- Carries a plastic cover, about 0.5 kg with its lights, at each end of a mobile robot.
- Datum: the flat face of two frame lugs and the line through their fixing points, 252 mm apart. At the front these are M6 threads. At the rear they are fixed 6 mm pins, because that cover is pulled off by hand.
- The cover is vacuum-formed ABS. Its top is a flat strip, 15 mm deep, that starts 18 mm out from the lug face and 12 mm below the line. It falls outward by 3°.
- Cover and rail must be free to grow differently with heat.
- A laser scans 2 mm below the line. Beyond 8 mm from the lug face nothing may reach that height; the pins stand out 7 mm.
- 1,000 a year.

An upright flange on the lugs and a flat one over the cover's top make a simple angle. I cut and bend it from 2 mm 5052-H32 and powder coat it.

The flat flange leans 3°, as the cover does, and lies 0.5 mm above it. That gap is for an elastic adhesive. Over 30 K, ABS outgrows aluminium by about 0.2 mm at each end of the rail, and a layer this thick can shear that far. A rigid joint would load the plastic instead. The lap is 11 mm deep and runs the rail's full 274 mm, which gives 3,000 mm² of bond for a light cover.

The flange's top stays more than 6 mm below the laser. Only the 2 mm upright and the low screw heads or pins stand at its height, inside the 8 mm allowed.

Holes of 6.6 mm suit both ends: they clear M6 screws, and they slip over 6 mm pins without jamming.

The part in build123d (millimetres):

```python
"""End cover rail.

x runs along the rail, y up from the floor, z outward from the cover's inner edge.
The lug face is at z = -18, and the line through the fixing points at y = 202.
"""

import math
from build123d import *

form_draft = 3
cover_top = 190
shoulder_depth = 15
rail_back = 18
rail_t = 2
side_lug_x = 170
side_lug_z = 200
end_lug_y = 126
lug_z = 202
end_bond_half = end_lug_y + 11
rail_lap = shoulder_depth - 4
rail_bond = 0.5
clear = {3: 3.4, 4: 4.5, 5: 5.5, 6: 6.6, 8: 9, 10: 11}
CUT, BOTH = Mode.SUBTRACT, (-1, 1)
ALONG_X = Plane.YZ  # sketches in y and z; distances count toward +x


def outline(corners):
    """A sketch through corners (x, y) or (x, y, radius)."""
    spots, runs = [Vector(*c[:2]) for c in corners], []
    for k, (corner, here) in enumerate(zip(corners, spots)):
        if len(corner) < 3 or corner[2] <= 0:
            runs.append([here])
            continue
        back, on = (spots[k - 1] - here).normalized(), (spots[(k + 1) % len(spots)] - here).normalized()
        half, radius = math.radians(back.get_angle(on)) / 2, corner[2]
        reach, crown = radius / math.tan(half), radius / math.sin(half) - radius
        runs.append([here + back * reach, here + (back + on).normalized() * crown, here + on * reach])
    with BuildSketch(mode=Mode.PRIVATE) as sketch:
        with BuildLine():
            for before, run in zip(runs[-1:] + runs, runs):
                if (before[-1] - run[0]).length > 1e-6:
                    Line(before[-1], run[0])
                if len(run) == 3:
                    ThreePointArc(*run)
        make_face()
    return sketch.sketch


def to_left(corners, by, closed=True):
    """The same corners, moved square to their sides; the radii stay concentric."""
    spots, moved = [Vector(*c[:2]) for c in corners], []
    for k, (corner, here) in enumerate(zip(corners, spots)):
        before, after = (here - spots[k - 1]).normalized(), (spots[(k + 1) % len(spots)] - here).normalized()
        if not closed:
            before, after = after if k == 0 else before, before if k == len(spots) - 1 else after
        spot = here + Vector(0, 0, 1).cross(before + after) * (by / (1 + before.dot(after)))
        radius = corner[2] - by * math.copysign(1, before.cross(after).Z) if len(corner) > 2 and corner[2] else 0
        moved.append((spot.X, spot.Y, radius))
    return moved


def folded(line, t, r=None):
    """The section of a sheet that lies to the left of line, bent to an inner radius r (or a corner's own)."""
    face = [line[0]]
    for a, b, c in zip(line, line[1:], line[2:]):
        turns_left = (b[0] - a[0]) * (c[1] - b[1]) > (b[1] - a[1]) * (c[0] - b[0])
        face.append((*b[:2], (b[2] if len(b) > 2 else r or t) + t * turns_left))
    face.append(line[-1])
    return face + to_left(face, t, closed=False)[::-1]


def prism(corners, start, end, on=Plane.XY, draft=0, mode=Mode.ADD):
    """An outline on a plane, extruded between two distances; with draft it narrows toward the end."""
    way = 1 if end > start else -1
    solid = extrude(outline([(c[0], way * c[1], *c[2:]) for c in corners]), abs(end - start), dir=(0, 0, 1), mode=Mode.PRIVATE).solid()
    if draft:
        solid = solid.draft([face for face in solid.faces() if abs(face.normal_at().Z) < 0.5], Plane.XY, draft)
    add(on.location * Pos(0, 0, start) * Rot(90 - 90 * way, 0, 0) * solid, mode=mode)


def turned(profile, at=((0, 0),), on=Plane.XY, mode=Mode.ADD):
    """A profile of (radius, height), revolved about the plane's normal at each spot."""
    solid = revolve(Plane.XZ * outline(profile), Axis.Z, mode=Mode.PRIVATE).solid()
    add([on.location * Pos(*spot) * solid for spot in at], mode=mode)


def rod(d, start, end, at=((0, 0),), on=Plane.XY, draft=0, mode=Mode.ADD):
    tip = d / 2 - abs(end - start) * math.tan(math.radians(draft))
    turned([(0, start), (d / 2, start), (tip, end), (0, end)], at, on, mode)


def holes(d, start, end, at=((0, 0),), on=Plane.XY):
    rod(d, start, end, at, on, mode=CUT)


side_lugs, end_lugs = ([(side * half, z) for side in BOTH] for half, z in ((side_lug_x, side_lug_z), (end_lug_y, lug_z)))
form_lean = math.tan(math.radians(form_draft))


def cover_rail(half, top, spots, m):
    """The inner wall of the scan slot; the cover is bonded under its flange."""
    seat = cover_top + rail_bond
    line = [(seat - rail_lap * form_lean, rail_lap), (seat + rail_back * form_lean, -rail_back), (top, -rail_back)]
    prism(folded(line, rail_t), -half, half, ALONG_X)
    holes(clear[m], -rail_back, rail_t - rail_back, spots)


with BuildPart() as rail:
    cover_rail(end_bond_half, lug_z + 7.5, end_lugs, 6)

result = rail.part
```
